This rotor makes the vacuum that holds a cleaning robot on a window: 3,000 Pa at about 5 l/s and 20,000 rpm. It turns anticlockwise seen from the motor. The air is damp.

Heights are from the motor's mounting face, negative toward the inlet.
- Hub: knurled brass, 5.5 mm diameter, from -4.2 to -12.2 mm, with a groove 2 mm wide and 4.7 mm in diameter at its middle.
- Front plate, a separate piece of PA6-GF30, ultrasonically welded to the blades' ends, that turns with the rotor: flat face at -14.6 mm, opening of 15.5 mm radius. A ridge on its edge, 0.6 mm high, has an inner radius of 34.4 mm.
- Housing: wall at 36.5 mm radius; roof at -4.8 mm beyond 23 mm radius.
- Two screw heads reach down to -4.4 mm, 12.5 mm off the axis.

The rotor with its front plate must be balanced to G6.3. 50,000 a year.

Pressure sets the diameter. The blades end at 34.4 mm radius, so their tips run at 72 m/s, and half of 1.2 x 72² is about 3,100 Pa.

Eleven blades curve back from the turn by 46°. They are 7 mm high and 1.3 mm thick at the root, and thin slightly toward the front plate as draft. Root radii of 0.7 mm join them to a 1.4 mm back plate. That plate reaches 35.4 mm, so that it carries the radii at the blades' outer ends too.

Each blade's front end carries a pointed ridge, the energy director that a sound weld to the front plate needs. It is 0.4 mm high and 0.46 mm wide, which makes a point of 60°. A flat end would touch the plate over its whole width of 1.1 mm, and melt late and unevenly. The ridge runs from 16 to 34 mm radius: further in it would lie in the plate's 15.5 mm opening and never melt. The weld spreads it to a film less than 0.1 mm thick. Before it melts down, the front plate's 0.6 mm ridge still reaches 0.2 mm over the blades' ends and centres the plate.

The rim runs at 74 m/s, which in a free ring of this density means 1,360 x 74² = 7.4 MPa. Glass-filled nylon takes that and stays stiff. It is moulded round the brass hub and gated on the boss, so that it fills evenly and runs true.

For balancing there is a rim on the back, 0.6 mm high, from 31.5 to 34 mm radius. It is milled away where the rotor is heavy. It clears the roof by 0.8 mm.

CAD program (CadQuery, mm):

```python
"""Fan impeller. Back plate, boss and blades that curve back from the turn about +Z.

Z points to the motor, whose mounting face lies at Z = 50.3: take 50.3 from a height here to get the brief's.
"""

import math
import cadquery as cq

INLET_R = 13.5
IMPELLER_R, BLADES, BLADE_T, BLADE_Z, BLADE_H, IMPELLER_T = 35, 11, 1.3, 35.7, 7, 1.4  # the tips run at 72 m/s, which 3,000 Pa takes
PLATE_RIM_R = IMPELLER_R + 0.4  # back plate and shroud reach past the blades and the radii at their roots
TRIM_R, TRIM_H = (31.5, 34), 0.6  # rim on the impeller's back, which the balancer mills away where it is heavy
INSERT_R, INSERT_L, INSERT_GROOVE = 2.75, 8, (4.7, 2)  # brass hub of the impeller; diameter and width of its groove
WELD_W, WELD_H = 0.46, 0.4  # pointed ridge on each blade's end, which melts in the weld to the front plate
FAN_SHAFT_D = 25.4 / 8


def slope(degrees):
    return math.tan(math.radians(degrees))


def polar(r, degrees):
    return r * math.cos(math.radians(degrees)), r * math.sin(math.radians(degrees))


def turned(points):
    """Revolves an outline of (radius, height) about Z."""
    return cq.Workplane("XZ").polyline(points).close().revolve(360, (0, 0, 0), (0, 1, 0))


def every(count, first=0.0):
    return [first + 360 * k / count for k in range(count)]


def camber(a=0.0):
    """The middle line of the blade that begins at the angle a."""
    points = polar(INLET_R + 1, a), polar(24.5, a - 30), polar(IMPELLER_R - 1.2, a - 46)
    return cq.Edge.makeThreePointArc(*[cq.Vector(x, y, 0) for x, y in points])


def make_blade():
    """The first blade, which hangs from the back plate and narrows toward its end."""
    line, half = camber(), BLADE_T / 2
    center = line.arcCenter()

    def side(t, offset):
        p = line.positionAt(t)
        p = p + (p - center).normalized() * offset
        return p.x, p.y

    def tip(t, offset):
        p = line.positionAt(t) + line.tangentAt(t).normalized() * offset
        return p.x, p.y

    return (
        cq.Workplane("XY", origin=(0, 0, BLADE_Z + BLADE_H))
        .moveTo(*side(0, half))
        .threePointArc(side(0.5, half), side(1, half))
        .threePointArc(tip(1, half), side(1, -half))
        .threePointArc(side(0.5, -half), side(0, -half))
        .threePointArc(tip(0, -half), side(0, half))
        .close()
        .extrude(-BLADE_H, taper=0.8)
    )


def weld_ridge():
    """The energy director on the first blade's end. It begins a tenth along the blade, outside the front plate's opening."""
    line, start = camber(), 0.1
    foot, r = line.positionAt(start), line.radius()
    return (
        cq.Workplane(cq.Plane(origin=(foot.x, foot.y, BLADE_Z), xDir=(0, 0, -1), normal=line.tangentAt(start)))
        .polyline([(0, -WELD_W / 2), (0, WELD_W / 2), (WELD_H, 0)])
        .close()
        .revolve(math.degrees((1 - start) * line.Length() / r), (0, -r, 0), (1, -r, 0))
    )


IMPELLER_TOP_Z = BLADE_Z + BLADE_H + IMPELLER_T + 2
INSERT_BORE, INSERT_PILOT = FAN_SHAFT_D - 0.015, (3.3, 3.5)  # a free length guides the shaft in, and halves the force of the press


def make_impeller_hub():
    """Brass, moulded in: the knurl takes the torque and the groove the thrust, and the press fit doesn't creep."""
    top, bottom, bore = IMPELLER_TOP_Z, IMPELLER_TOP_Z - INSERT_L, INSERT_BORE / 2
    waist, high, low = INSERT_GROOVE[0] / 2, top - (INSERT_L - INSERT_GROOVE[1]) / 2, bottom + (INSERT_L - INSERT_GROOVE[1]) / 2
    pilot, land_z = INSERT_PILOT[0] / 2, top - INSERT_PILOT[1]
    return turned([(bore, bottom), (INSERT_R, bottom), (INSERT_R, low), (waist, low), (waist, high), (INSERT_R, high), (INSERT_R, top),
                   (pilot + 0.3, top), (pilot, top - 0.3), (pilot, land_z), (bore, land_z - (pilot - bore) / slope(59))])


plate, back, bottom, boss = BLADE_Z + BLADE_H, BLADE_Z + BLADE_H + IMPELLER_T, IMPELLER_TOP_Z - INSERT_L, INSERT_R + 2
part = turned([(INSERT_R - 0.6, bottom), (boss - 0.2, bottom), (boss, plate), (PLATE_RIM_R, plate), (PLATE_RIM_R, back), (boss + 0.1, back), (boss, IMPELLER_TOP_Z), (INSERT_R - 0.6, IMPELLER_TOP_Z)])

blade = make_blade()
for a in every(BLADES):
    part = part.union(blade.rotate((0, 0, 0), (0, 0, 1), a))

# roots of the blades and the boss, inside the plate's rim
part = part.edges(
    cq.selectors.BoxSelector((-IMPELLER_R, -IMPELLER_R, plate - 0.1), (IMPELLER_R, IMPELLER_R, back + 0.1), boundingbox=True)
).fillet(IMPELLER_T / 2)

part = part.union(cq.Workplane("XY", origin=(0, 0, back)).circle(TRIM_R[1]).circle(TRIM_R[0]).extrude(TRIM_H))
part = (
    part.edges("%CIRCLE")
    .filter(lambda e: abs(e.Center().z - back) < 0.001 and INLET_R < e.radius() < IMPELLER_R)
    .fillet(TRIM_H / 2)
)

ridge = weld_ridge()
for a in every(BLADES):
    part = part.union(ridge.rotate((0, 0, 0), (0, 0, 1), a))

result = part.cut(make_impeller_hub())
```
